We need 2,400 strap loops a year, two for each splicer. A loop links the carrying strap's snap hook to a bracket on the side of the body, and must swing freely. Below the bracket's eye it hangs in a slot 19 mm wide in the body's rubber side rail.

The bracket ends in a rolled eye, 12 mm wide with a 2.5 mm bore, which is already closed when the loop is fitted. The hook is bent from 2.8 mm wire and needs room to turn inside the loop. The strap must stand 100 N, so each loop carries 50 N, pulling straight away from the eye. It hangs outdoors in rain and rubs against the hook.

A closed eye can't be threaded onto a closed ring, so the loop is a D of wire with its ends meeting inside the eye. They are 0.4 apart. The fitter opens the loop, feeds both ends in and closes it, and the eye hides the gap.

The wire is 304 stainless, 2 mm thick, which turns freely in the 2.5 bore and won't rust. The D is 15 wide inside, with the wire of its round end 13 from the eye's axis, so the 2.8 hook has room to turn. The corners bend round an inside radius of 2, one wire thickness.

Over its wire the loop is 19 wide. In a slot of 19 it has no clearance, rubs on the rubber and doesn't swing freely, so the rail's designer is asked to widen the slot to 21 before the rails are made. That leaves 1 on each side. Narrowing the loop to 17 instead would bind it in the eye: its corners would start 4.5 from the middle, and by the eye's edge, at 6, the inside of the bend would have dropped 0.7, where the bore has only 0.5 of play.

With the ends free, each half bears on the edge of the eye, 6 from the middle. The worst bending is 25 x 6 = 150 N·mm at the round end. Over a section modulus of 0.785 mm³ that is 190 MPa, close to the 205 of soft 304; drawn wire is stronger.

The part in OpenSCAD (millimetres):

```openscad
// Strap loop.

$fn = 96;

LOOP_WIRE = 2;
LOOP_W = 17;  // 19 over the wire; the rail's slot of 19 must be widened to 21
LOOP_R = 3;
LOOP_DROP = 13;
LOOP_GAP = 0.4;

half = LOOP_W / 2;
eps = 0.01;

module wire(length) {
    cylinder(h = length, d = LOOP_WIRE);
}

module bend(r, angle) {
    rotate_extrude(angle = angle)
        translate([r, 0])
            circle(d = LOOP_WIRE);
}

// a D of wire, open inside the bracket's curl
module loop() {
    for (side = [0, 1])
        mirror([side, 0, 0]) {
            translate([LOOP_GAP / 2, 0, 0])
                rotate([0, 90, 0])
                    wire(half - LOOP_R - LOOP_GAP / 2 + eps);
            translate([half - LOOP_R, -LOOP_R, 0])
                bend(LOOP_R, 90);
            translate([half, half - LOOP_DROP - eps, 0])
                rotate([-90, 0, 0])
                    wire(LOOP_DROP - half - LOOP_R + 2 * eps);
        }
    translate([0, half - LOOP_DROP, 0])
        rotate([0, 0, 180])
            bend(half, 180);
}

loop();
```
